Base plate of a 5.6 kg two-wheeled indoor robot; five a year. Origin on the axle's centreline, x sideways, y rearward, in mm. It carries:
- 80 x 25 wheels at x ±145, up to 28 N each; bracket feet underneath, M4 at (±97, ±24) and (±110, ±24), uprights at x ±126 to ±130
- posts, M4 at (±102, ±94)
- front caster at (0, -130): 24 cup from below, three M3 on a 36 circle, one rearward
- rear caster's arm on top: hinge M3 (±8, 25.5), M4 post (0, 95); its 46 flange, centred at (0, 130), rises from below and must stop on the plate
- 50 wide battery trays: M3 (±48, 58) and (±48, 148); 20 wide straps round both at y 103
- motor boards: M3 (±39, -103) and (±39, -157)
- floor sensors: M3 (±59, -105) and (±85, -105), plugs at (±72, -104)
- three microswitches, M2, 9.5 apart, 170 out in front and 178 on the front diagonals, adjustable 1.5 either way
- bumper buffers, 200 N each, meeting the edge 180 out in front and 188 on the diagonals

Nearly everything here is a hole in a flat plate, so I laser it from 3 mm 5052 with no bends. The buffers fix the front and diagonal edges, which makes an octagon 360 across.

A wheel's 28 N acts 48 mm outside the inner bolt row: 1,344 N mm over 55 mm of net width is 16 MPa, far below yield.

Open notches from x = 118 outward let the wheels and bracket uprights through. The rear caster's opening is 50 wide behind the ball but tapers forward from 4 mm ahead of it. The 46 flange therefore lands on the shoulders as its stop, and about 7 mm of metal remains beside the strap slots.

M3 points get 4.2 holes for self-clinching nuts and standoffs, drilled after the laser, so screws go in from one side. The switches sit on slots 3 mm between centres, which gives the 1.5 either way. Plug holes are 13. Small pairs of holes take cable ties, and there are four spare 12 mm holes.

The part in CadQuery (millimetres):

```python
"""Lower deck. Its underside lies on z = 0, 20 below the axle's centreline; the heights among the sizes are from the floor."""

import math
import cadquery as cq

SIDES = (-1, 1)


def corners(x, y, about=(0, 0)):
    return [(about[0] + i * x, about[1] + j * y) for j in SIDES for i in SIDES]


def ring(d, count, start):
    return [(d / 2 * math.cos(a), d / 2 * math.sin(a)) for a in (math.radians(start + 360 * k / count) for k in range(count))]


def place(x, y, turn=0, axis=(0, 0, 1)):
    return cq.Location((x, y, 0), axis, turn)


def flat(frame, points):
    """Where points of a frame lie in plan."""
    return [(frame * place(*p)).toTuple()[0][:2] for p in points]


M2_CLEAR, M3_CLEAR, M4_CLEAR = 2.4, 3.4, 4.5
M2, M3, M4 = 2, 3, 4
DECK = 360  # across flats
DECK_SIDE = 172  # the four square sides
DECK_CORNER = 2
LOWER_Z, LOWER_T = 20, 3  # ground clearance and thickness
LOWER_TOP = LOWER_Z + LOWER_T
POST_L = 90
UPPER_Z = LOWER_TOP + POST_L
POSTS = corners(102, 94)
WINDOW_CORNER = 6
NOTCH_X, NOTCH_L = 118, 138  # wheel notches in the lower deck
SPARE_HOLES, SPARE_HOLE = corners(141, 94), 12
NUTS = {M2: (4, 1.6), M3: (5.5, 2.4), M4: (7, 3.2)}  # ISO 4032
CLINCH_HOLE = 4.2
KNUCKLE = 3.6
HINGE_HOLE_OUT, HINGE_HOLE_PITCH = 9.5, 16
HINGE_HOLES = [(s * HINGE_HOLE_PITCH / 2, HINGE_HOLE_OUT) for s in SIDES]
GEAR_FACE = 126  # from the robot's middle
MOUNT_T = 4
MOUNT_BOLTS = corners(6.5, 24, (26.5, 0))
CASTER_Y = 130
CASTER_CUP = 24
CASTER_CIRCLE = 36
CASTER_SCREWS = ring(CASTER_CIRCLE, 3, 270)
CASTER_BORE = CASTER_CUP + 0.4
ARM_PIN_Y = 35
ARM_POST_Y = 95
ARM_OPENING = [(7, -26), (17.5, -4), (25, -4), (25, 27)]  # half of it, from the ball; the flange stops under its shoulders
PACK = (46, 135, 24)
PACKS = [(s * 48, 103) for s in SIDES]
TRAY_T = 1.5
TRAY_PLAY = 0.5
TRAY_W = PACK[0] + 2 * (TRAY_PLAY + TRAY_T)
TRAY_SCREWS = [(0, s * 45) for s in SIDES]
STRAP_W = 20
STRAP_SLOT = (3, STRAP_W + 3)
FLAP_LEAN = 4
FRONT_DROP = 18  # standoffs that carry the front hinges
FRONT_PIN = (183.5, UPPER_Z - FRONT_DROP - KNUCKLE / 2)  # out from the middle, height
SIDE_PIN = (190, UPPER_Z - KNUCKLE / 2)
SWITCH_SET, ROLLER_GAP = 1.5, 0.2
SWITCH = (19.8, 10.2, 6.4)
SWITCH_PITCH = 9.5
SWITCH_TABS = (-8, 0.8, 8)
LEVER_PIVOT = (-8.6, 7.6)
LEVER_L = 16
LEVER_LIFT = 12.5
ROLLER_D, ROLLER_W, ROLLER_RISE = 4.8, 3, 3.4
SWITCH_FREE = (
    LEVER_PIVOT[1]
    + LEVER_L * math.sin(math.radians(LEVER_LIFT))
    + ROLLER_RISE * math.cos(math.radians(LEVER_LIFT))
    + ROLLER_D / 2
)
LEAF_T = 0.3
TIE_SPAN = 7
MOTOR_BOARD_AT = (0, -130)
MOTOR_HOLES = corners(39, 27)
FLOOR_BOARDS = [(s * 72, -110) for s in SIDES]
FLOOR_HOLES = [(s * 13, 5) for s in SIDES]
FLOOR_LEAD = (0, 6)  # on the board's back, in a hole of the deck
FLOOR_LEAD_HOLE = 13
MOUNTS = [place(0, 0, turn) * place(-GEAR_FACE - MOUNT_T, 0) for turn in (180, 0)]
REAR_CASTER = place(0, -CASTER_Y, 180)
ARM_HINGE = place(0, ARM_PIN_Y, 180, (1, 0, 0))
FLOOR_SENSORS = [place(x, y, 180, (0, 1, 0)) for x, y in FLOOR_BOARDS]


def switch_seat(turn, pin):
    """The frame of a bumper's switch, in plan."""
    (out, z), lean = pin, math.radians(FLAP_LEAN)
    leaf = NUTS[M3][1] + LEAF_T - KNUCKLE / 2  # the leaf's face, inward of the pin
    roller = out - leaf / math.cos(lean) + (z - LOWER_TOP - (SWITCH[2] + ROLLER_W) / 2) * math.tan(lean) - ROLLER_GAP
    return place(0, 0, turn + 180) * place(0, roller - SWITCH_FREE)


FRONT = switch_seat(0, FRONT_PIN)
RIGHT, LEFT = (switch_seat(s * 45, SIDE_PIN) for s in SIDES)
SWITCH_SCREWS = [(s * SWITCH_PITCH / 2, 0) for s in SIDES]
TIES = [  # they hold the switches' leads, which run along each tie's own y, before the solder tags
    place(27, -150, -85),
    *(seat * place(-hand * sum(SWITCH_TABS[:2]) / 2, -21, 180) for seat, hand in ((RIGHT, -1), (LEFT, 1))),
]
LOWER_NUTS_ABOVE = flat(REAR_CASTER, CASTER_SCREWS)
LOWER_NUTS_BELOW = [
    *flat(place(*MOTOR_BOARD_AT), MOTOR_HOLES),
    *flat(ARM_HINGE, HINGE_HOLES),
    *(p for at in PACKS for p in flat(place(*at), TRAY_SCREWS)),
]
FLOOR_POSTS = [p for f in FLOOR_SENSORS for p in flat(f, FLOOR_HOLES)]
LOWER_CLINCHED = LOWER_NUTS_ABOVE + LOWER_NUTS_BELOW + FLOOR_POSTS


def octagon():
    a, b = DECK / 2, DECK_SIDE / 2
    return (
        cq.Workplane("XY")
        .polyline([(-b, -a), (b, -a), (a, -b), (a, b), (b, a), (-b, a), (-a, b), (-a, -b)])
        .close()
        .extrude(LOWER_T)
        .edges("|Z")
        .fillet(DECK_CORNER)
    )


def arm_opening():
    return (
        cq.Workplane("XY", origin=(0, CASTER_Y, 0))
        .polyline([*ARM_OPENING, *[(-x, y) for x, y in reversed(ARM_OPENING)]])
        .close()
        .extrude(LOWER_T)
        .edges("|Z")
        .fillet(DECK_CORNER)
    )


notches = (
    cq.Workplane("XY")
    .pushPoints([(s * DECK / 2, 0) for s in SIDES])
    .rect(DECK - 2 * NOTCH_X, NOTCH_L)
    .extrude(LOWER_T)
    .edges("|Z")
    .fillet(WINDOW_CORNER)
)

deck = (
    octagon()
    .cut(notches)
    .cut(arm_opening())
    # for the straps
    .pushPoints([(x + s * (TRAY_W + STRAP_SLOT[0]) / 2, y) for x, y in PACKS for s in SIDES])
    .rect(*STRAP_SLOT)
    .cutBlind(LOWER_T)
    # to set the switches in
    .pushPoints([seat * place(*p) for seat in (FRONT, RIGHT, LEFT) for p in SWITCH_SCREWS])
    .slot2D(2 * SWITCH_SET + M2_CLEAR, M2_CLEAR, 90)
    .cutBlind(LOWER_T)
)

for points, d in (
    (SPARE_HOLES, SPARE_HOLE),
    ([p for f in TIES for p in flat(f, [(s * TIE_SPAN / 2, 0) for s in SIDES])], M3_CLEAR),
    ([*POSTS, (0, ARM_POST_Y), *(p for f in MOUNTS for p in flat(f, MOUNT_BOLTS))], M4_CLEAR),
    (LOWER_CLINCHED, CLINCH_HOLE),
    ([(0, -CASTER_Y)], CASTER_BORE),
    ([p for f in FLOOR_SENSORS for p in flat(f, [FLOOR_LEAD])], FLOOR_LEAD_HOLE),
):
    deck = deck.pushPoints(points).circle(d / 2).cutBlind(LOWER_T)

result = deck
```
